This part closes the input side of a robot's wrist reducer, ties the reducer to the forearm and carries the input shaft's bearing. z runs inward from the forearm's outer face.
- Reducer: 62 mm across, in a bore of the forearm, its face at z = 0, bore 43 mm. Eight M3 screws on a 55 mm circle come through it from inside and reach z = −4. An O-ring of 46 mm bore and 1 mm cord lies in its face.
- Forearm: six M3 threads on a 71 mm circle.
- Bearing: 8 × 16 × 5 mm, with two contact seals that keep the grease in, from z = −3.5 to 1.5, put in from inside.
- A pulley turns on the shaft from z = −5.5 outward.
- Two feet of a plastic cover, 11.5 mm wide, stand on the forearm's face 39 mm either side of the axis.
- Peak torque 37 N m; input up to 6,000 rpm. Grease inside, dry outside. 800 needed yearly.

The pulley leaves only 5.5 mm outside the forearm, and that settles the rest. The disc is 4 mm thick and 79 mm across, so the reducer's M3 screws get just 4 mm of thread. That is enough in steel and short in aluminium, so I turn it from C45, drill and tap it, and blacken it.

- A 42.96 mm spigot, 1.5 mm high, centres the reducer on the bearing's seat.
- The bearing needs a lip behind it. The disc alone would leave 0.5 mm, so a 22 mm boss adds 0.7 mm. The lip is then 1.2 mm thick, and the pulley still runs 0.8 mm clear.
- Six M3 screws drawn to 2.5 kN hold 6 × 2,500 × 0.15 × 0.0355 = 80 N m by friction, over twice the peak.
- Two 14 mm notches in the rim make room for the cover's feet.
- The face round the spigot stays flat, for the O-ring.

The model, in CadQuery:

```python
"""J5 input flange."""

import cadquery as cq

CLEAR = {3: 3.4}
BEARINGS = {"688": (8, 16, 5)}  # ISO 15: bore, outside, width
SLIP = 0.04  # off a shaft that slips in
H7 = 0.008
CUP_BORE = 43
CUP_CIRCLE = 55
FOREARM_COVER_SCREWS = ((0, 39), (0, -39))
J5_FLANGE_D, J5_FLANGE_CIRCLE, WRIST_RIM = 79, 71, 4
EDGE = 0.4
CUP_PILOT = 1.5
SMALL_SEAT = BEARINGS["688"][1] + H7

hub = cq.Workplane("XY", origin=(0, 0, -4.7)).circle(22 / 2).extrude(4.7 - WRIST_RIM).faces("<Z").edges().chamfer(EDGE)
pilot = cq.Workplane("XY").circle((CUP_BORE - SLIP) / 2).extrude(CUP_PILOT)

body = (
    cq.Workplane("XY", origin=(0, 0, -WRIST_RIM))
    .circle(J5_FLANGE_D / 2)
    .extrude(WRIST_RIM)
    .faces("|Z")
    .edges()
    .chamfer(EDGE)
    .union(hub)
    .union(pilot)
)

# bearing seat and bore
body = body.faces(">Z").workplane().cboreHole(13, SMALL_SEAT, 5)
body = body.edges(cq.selectors.RadiusNthSelector(0)).chamfer(EDGE)
body = body.faces(">Z").edges().chamfer(EDGE)

screws = cq.Workplane("XY").polarArray(J5_FLANGE_CIRCLE / 2, 0, 360, 6).circle(CLEAR[3] / 2).extrude(-WRIST_RIM)
threads = cq.Workplane("XY").polarArray(CUP_CIRCLE / 2, 0, 360, 8).circle(3 / 2).extrude(-WRIST_RIM)
sinks = cq.Workplane("XY").pushPoints(FOREARM_COVER_SCREWS).circle(14 / 2).extrude(-(WRIST_RIM + 0.5))

result = body.cut(screws).cut(threads).cut(sinks)
```
